The robot's cable harness rises through a steel tube in the middle of its turning base. I need a bush for each end of that tube, so that the harness never rubs on a steel edge. The tube is 45 mm outside and 39 mm inside. The harness is 33 mm across its cloth sleeve. It enters at a slant and twists as the robot turns 170 degrees either way, many times an hour for years. The tube is pushed through a 45 mm lip seal with both bushes already in place, so nothing may stand out past the tube's outside. The bush must stay put without glue, in air with some grease, at 5 to 40 °C. We need 600 a year.

The harness slides and twists on this piece all day, so I want a slippery plastic that won't cut cloth: acetal, turned from rod. At 600 a year a mould isn't worth having.

The bore is turned to 35 mm and is about 34.7 mm once the bush is pressed in, which leaves 0.85 mm all round the 33 mm sleeve. The sleeve bears hardest where it bends out of the tube, so the mouth is flared with a 4 mm radius and opens to 43 mm. That radius needs height, hence a collar 5 mm high outside the tube's end. The collar is 44 mm across, 0.5 mm inside the tube's surface all round. The lip of a 45 mm seal is about 1 mm smaller than its shaft until it is stretched, so a sharp outer edge at the mouth could nick the lip or fold it back. This edge is rounded to 0.4 mm, and enters the lip at 43.2 mm.

A shank 10 mm long holds the bush. It is 39.3 mm across in a 39 mm bore, a press fit that squeezes the 2.15 mm acetal wall by 0.8%, which it takes easily. A press of only 0.08 mm wouldn't hold for years. Acetal gives up about half of its press in time, which would leave 0.04 mm, and from 20 down to 5 °C it shrinks 0.057 mm more than the steel (39 x 15 x 0.000098). The bush would then be about 0.017 mm loose, and the lower one could drop out of the tube. With 0.3 mm the same sum leaves 0.09 mm of press. A 0.5 mm chamfer at its end starts it straight and takes the sharp edge off the bore.

The model, in CadQuery:

```python
"""Tube bush."""

import cadquery as cq

LEAD_IN = 0.5
TUBE_D = 45
TUBE_BORE = 39
BUSH_BORE = 35
BUSH_H = 5

bush = (
    cq.Workplane("XY", origin=(0, 0, -10))
    .circle((TUBE_BORE + 0.3) / 2)  # a press that outlasts creep and cold
    .extrude(10)
    .faces(">Z")
    .workplane()
    .circle((TUBE_D - 1) / 2)
    .extrude(BUSH_H)
    .faces(">Z")
    .workplane()
    .hole(BUSH_BORE)
)
bush = bush.faces(">Z").edges(cq.selectors.RadiusNthSelector(0)).fillet(BUSH_H - 1)
bush = bush.faces(">Z").edges(cq.selectors.RadiusNthSelector(-1)).fillet(0.4)  # slips through the seal's lip
bush = bush.faces("<Z").edges().chamfer(LEAD_IN)

result = bush
```
